Three spur gears run in oil in the side of a robot's wrist, and this cover closes their chamber. The wrist reaches into car bodies, among weld spatter.

Datum: the housing's flat face; X from the first gear's axis toward the third; mm.

- The face is oval, X −94 to 169 and up to 87 to each side.
- Openings to close: 102 across at X 0, 81 across at X 116, and a 68 wide pocket between them.
- M6 threads at (−66, ±36), (3, ±70), (77, ±55) and (148, ±34).
- Shaft ends at X 0 and 116 stay 2 below the face, turning.
- No load but splashing oil; the joint gets liquid sealant.
- It should stand out as little as possible and catch on nothing.
- Yearly need: 1,500.

The cover carries no load and rides at the end of a long arm, so it is aluminium. At 1,500 a year a metal mould pays, and gravity die casting leaves a skin good enough for paint. Only the joint face, the screw seats and the holes are machined.

It stands 15 mm proud. The outline follows the housing's oval, 3 mm inside its edge, and the rim slopes inward in two steps so that it slides off what it touches. The first 6 mm of the side lean by 0.2 mm for release from the mould.

Inside, a recess 6 mm deep gives the shaft ends 8 mm of room and leaves a 9 mm roof. The recess is about 71 mm wide at the face. The flat band for the sealant is 9.5 mm wide at the tip, beyond the 81 mm opening. Eight counterbores leave 5 mm under the M6 heads. With 8 mm the heads would lie 1 mm below the flat top, but the rim slopes away beside them, and their outer sides would stand up to about 2 mm out of it, where they could catch. With 5 mm their tops lie 11 mm from the joint face, and the rim at their outer sides is about 12 to 13 mm high, so they stay at least about 1 mm below the slope. The screws are M6 x 16 and reach 11 mm into the housing.

The part in FreeCAD (millimetres):

```python
"""Wrist cover. The joint face lies at Y = -112, and the outside looks along -Y; X is as in the brief, and Z runs to the sides."""

import math
import FreeCAD as App
import Part
from FreeCAD import Vector

CLEARANCE = {4: 4.5, 5: 5.5, 6: 6.6, 8: 9, 10: 11, 12: 13.5, 16: 17.5}  # ISO 273
MODULE = 2


def both_sides(points):
    """An outline from its half above the first axis."""
    return [*points, *[(x, -z) for x, z in points[::-1] if z]]


TRANSFER_GEAR_COUNT = 29
IDLER_X = MODULE * TRANSFER_GEAR_COUNT
APEX_X = 2 * IDLER_X  # the third gear's axis
FORK_RIGHT = (-112, -58)
OVAL = [(-91, 0), (-68, 54), (5, 84), (80, 68), (135, 57), (160, 36), (166, 0)]  # half of the cover's outline
COVER_BOLT_SIZE = 6
COVER_BOLT_SEAT = FORK_RIGHT[0] - 5  # so deep that the heads stay below the sloping rim
COVER_BOLTS = both_sides([(-66, 36), (3, 70), (77, 55), (148, 34)])
COUNTERBORE_D = 14


def outline(x0, x1, z0, z1, r, level):
    """A rectangle across Y, with corners of radius r."""
    def at(x, z):
        return Vector(x, level, z)

    k = r * (1 - math.sqrt(0.5))  # from a corner's sides to the middle of its arc
    return Part.Wire([
        Part.LineSegment(at(x0 + r, z0), at(x1 - r, z0)).toShape(),
        Part.Arc(at(x1 - r, z0), at(x1 - k, z0 + k), at(x1, z0 + r)).toShape(),
        Part.LineSegment(at(x1, z0 + r), at(x1, z1 - r)).toShape(),
        Part.Arc(at(x1, z1 - r), at(x1 - k, z1 - k), at(x1 - r, z1)).toShape(),
        Part.LineSegment(at(x1 - r, z1), at(x0 + r, z1)).toShape(),
        Part.Arc(at(x0 + r, z1), at(x0 + k, z1 - k), at(x0, z1 - r)).toShape(),
        Part.LineSegment(at(x0, z1 - r), at(x0, z0 + r)).toShape(),
        Part.Arc(at(x0, z0 + r), at(x0 + k, z0 + k), at(x0 + r, z0)).toShape(),
    ])


def oval(level, inset=0):
    """The outline of the wrist cover, across Y."""
    middle = (OVAL[0][0] + OVAL[-1][0]) / 2
    length, height = OVAL[-1][0] - middle, max(z for _, z in OVAL)
    points = [Vector(middle + (x - middle) * (1 - inset / length), level, z * (1 - inset / height)) for x, z in both_sides(OVAL)]
    curve = Part.BSplineCurve()
    curve.interpolate(Points=points, PeriodicFlag=True)
    return Part.Wire([curve.toShape()])


def cover_skin():
    return Part.makeLoft([oval(FORK_RIGHT[0]), oval(FORK_RIGHT[0] - 6, 0.2), oval(FORK_RIGHT[0] - 12, 6), oval(FORK_RIGHT[0] - 15, 18)], True, True)


def cover_room():
    return Part.makeLoft([outline(-r - 6, APEX_X + r - 8, -r, r, r - 1, FORK_RIGHT[0] + y) for r, y in ((37, 6), (34, -6))], True, True)


part = cover_skin().cut(cover_room())

tools = []
for x, z in COVER_BOLTS:
    seat = Vector(x, COVER_BOLT_SEAT, z)
    tools.append(Part.makeCylinder(COUNTERBORE_D / 2, 11, seat, Vector(0, -1, 0)))
    tools.append(Part.makeCylinder(CLEARANCE[COVER_BOLT_SIZE] / 2, 10.5, seat - Vector(0, 0.5, 0), Vector(0, 1, 0)))
for tool in tools:
    part = part.cut(tool)

result = part
Part.show(result)
```
